- The fixed upright axle of a small picture drum inside a toy, which also keeps the drum from lifting off when the toy is turned over.
- Datum: the top of a plastic boss on the frame; heights go up from it.
- Boss: a blind hole 1.98 mm across and 6.8 mm deep.
- Two gears with 2.15 mm bores turn on the pin, one from 0.1 to 4.75 mm and the other from 4.9 to 10.6 mm.
- The drum's disc sits loose on flats at the top of the upper gear. Its hub ends at 10.5 mm, and its hole is 5.75 mm round with flats 4.35 mm apart.
- The pin is fitted last, from above.
- Load: a light drum at 5 to 6 rpm, and the jolt of a drop.
- 100,000 a year.

Axle and retainer can be one piece if the pin has a head. Cold heading forms that from steel wire in two quick blows with no waste, which suits 100,000 a year. The head takes 4.8 mm of wire, 2.4 times the wire's diameter, and a single blow upsets only about 2.25 times before the wire buckles. Nickel plating keeps it from rusting.

The shank is 2 mm across, which gives the gears 0.15 mm of play, and 17.6 mm long under the head. Of this, 6.8 mm goes into the boss, knurled over most of that length so that it grips the plastic. The pin's end meets the hole's floor, which sets the head's underside at 10.8 mm. That leaves 0.2 mm over the upper gear and 0.3 mm over the disc, so both turn freely.

The head is 5.4 mm across. The disc's hole is only 4.35 mm between its flats, so the head laps about 0.5 mm over the disc on each of those sides and holds it down on the gear. A chamfer at the tip leads the pin through both gears and into the boss.

CAD program (FreeCAD, mm):

```python
"""Drum pin. Its tip lies on Z = 0, 6.8 mm below the boss's top, and its head is up. The knurl isn't drawn."""

import FreeCAD as App
import Part
from FreeCAD import Vector

SHAFT_D = 2
DRUM_PIN_Z, DRUM_PIN_TOP, DRUM_PIN_HEAD = 91, 108.6, 5.4  # tip and head's underside, from the floor under the toy; the head's width, which keeps the disc on the upper gear's flats


def turned(profile):
    """A solid of revolution about Z, from corners (radius, height)."""
    points = [Vector(r, 0, z) for r, z in profile]
    face = Part.Face(Part.makePolygon(points + points[:1]))
    return face.revolve(Vector(0, 0, 0), Vector(0, 0, 1), 360)


def drum_pin_profile():
    r, head, length = SHAFT_D / 2, DRUM_PIN_HEAD / 2, DRUM_PIN_TOP - DRUM_PIN_Z
    return [(0, 0), (r - 0.2, 0), (r, 0.3), (r, length), (head, length), (head, length + 0.45),
            (head - 0.5, length + 0.7), (0, length + 0.7)]


result = turned(drum_pin_profile())
Part.show(result)
```
